- Closes the outer end of a haul truck's front wheel hub and keeps the bearing oil in and the dust out.
- Hub end face: a flat ring, 280 inner and 350 outer radius, with six M16 threads 40 deep on a 315 radius, the first 30° from the x axis.
- Inside the hub, the bearing retainer and its bolt heads stop 15 short of this face.
- A magnetic M16 oil plug with an 18 mm thread must fit, low enough to drain most of the oil when the wheel is turned.
- It turns with the wheel, at up to 92 rpm, and is hit by stones.
- Two a truck, 80 a year.

Nothing inside the hub reaches the end face, so the cap can be a flat disc with no dome to form. It is cut from 20 mm S355 at 700 diameter, flush with the hub's ring, and drilled.

Six 17.5 holes match the hub's threads. The bolts sit in the middle of a 70 mm wide face, which leaves a broad land for flange sealant on both sides of them.

The plug's M16 hole is at 250 radius. It clears the hub's 280 bore by 22, and with the wheel turned so that it points down, the oil drains to that level. The 20 mm thickness takes all 18 mm of the plug's thread and is stiff enough to shrug off stones and keep the joint flat between bolts 315 apart.

The part in OpenSCAD (millimetres):

```openscad
// Hub cap.

$fn = 96;

eps = 0.1;

HUB_CAP_D = 700;
HUB_CAP_T = 20;

CLEAR_16 = 17.5;  // ISO 273 clearance hole

HUB_CAP_BOLTS = 6;
HUB_CAP_BOLTS_R = 315;

HUB_PLUG_AT = [0, 250];
HUB_PLUG_D = 16;

// Evenly spaced copies, the first half a step from the x axis.
module circle_of(count, r)
    for (k = [0 : count - 1])
        rotate([0, 0, 180 / count + 360 * k / count])
            translate([r, 0, 0])
                children();

module hole(d)
    translate([0, 0, -eps])
        cylinder(d = d, h = HUB_CAP_T + 2 * eps);

difference() {
    cylinder(d = HUB_CAP_D, h = HUB_CAP_T, $fn = 360);

    circle_of(HUB_CAP_BOLTS, HUB_CAP_BOLTS_R)
        hole(CLEAR_16);

    translate(HUB_PLUG_AT)
        hole(HUB_PLUG_D);
}
```
